- Puts a robot's main power switch where a hand finds it from behind.
- Chest side: a flat metal wall 32 mm from front to back. Datum: the middle of its width. Two 3.7 mm holes lie 8 mm above and below. Their screw heads are 5.7 mm wide and 3.5 mm high.
- Switch: a snap-in rocker of 19 x 13 mm, with a frame of 21 x 15 mm. It faces backward, long side upright.
- Behind its frame, switch and plugged-on terminals need 27 mm of depth. The terminals are 6.8 mm wide along the wall's normal and lie within 6 mm of the switch's middle, up and down.
- The switch's face should be 20 to 30 mm behind the datum and within 25 mm of the wall.
- A hasty thumb pushes with about 20 N.
- Quantity: one a year.

The switch faces backward but the wall faces sideways, so the holder is an angle: a base on the chest and a panel standing off it. For one piece with ribs, printing in PA12 is the obvious way.

Base, panel and ribs are all 2.5 mm thick. The panel's face is 24 mm behind the screws and its cut-out, 19.4 x 13.2 mm, is centred 10 mm off the wall. The terminals then come no nearer than 6.6 mm to the wall, and the screw heads end at 6 mm.

A thumb's 20 N at 10 mm gives 200 N mm. At the root of a bare panel, 28 x 2.5 mm, that is only 7 MPa; beside the cut-out, where 8.6 mm of the width is left and the lever is 6.6 mm, it is 15 MPa. PA12 bears both, but the base would bend up behind its screws and the switch would give by about 0.6 mm. Two sloping gussets, one above and one below the switch, carry the push into the base and stiffen both. Between them the holder is open to the front and the side, so the terminals and their wires have free room and can be plugged on after the switch has snapped in.

The part in CadQuery (millimetres):

```python
"""Switch holder."""

import cadquery as cq

PITCH = 16
SMALL_HOLE = 3.7
RING = PITCH / 2  # from the datum to each screw hole
CHANNEL = 32
SWITCH_X = 42
SWITCH_Y = 24
SWITCH_HOLDER = 2.5
SWITCH_HOLDER_WIDTH = 28
SWITCH_CUT_OUT = (19.4, 13.2)  # for a rocker switch of 19 x 13

# angle with two gussets on the chest's side; x points to the back
middle, r = SWITCH_X - CHANNEL, SWITCH_HOLDER_WIDTH / 2
body = (
    cq.Workplane("XZ")
    .polyline([
        (-RING, 0),
        (SWITCH_Y, 0),
        (SWITCH_Y, 2 * middle),
        (SWITCH_Y - SWITCH_HOLDER, 2 * middle),
        (-RING, SWITCH_HOLDER),
    ])
    .close()
    .extrude(r, both=True)
)
space = (
    cq.Workplane("XY", origin=(-SWITCH_HOLDER, 0, SWITCH_HOLDER))
    .rect(2 * SWITCH_Y, 2 * (r - SWITCH_HOLDER))
    .extrude(2 * middle)
)
cut_out = (
    cq.Workplane("YZ", origin=(SWITCH_Y, 0, middle))
    .rect(*SWITCH_CUT_OUT)
    .extrude(-SWITCH_HOLDER)
)
screw_holes = (
    cq.Workplane("XY")
    .pushPoints([(0, RING), (0, -RING)])
    .circle(SMALL_HOLE / 2)
    .extrude(SWITCH_HOLDER)
)

result = body.cut(space).cut(cut_out).cut(screw_holes)
```
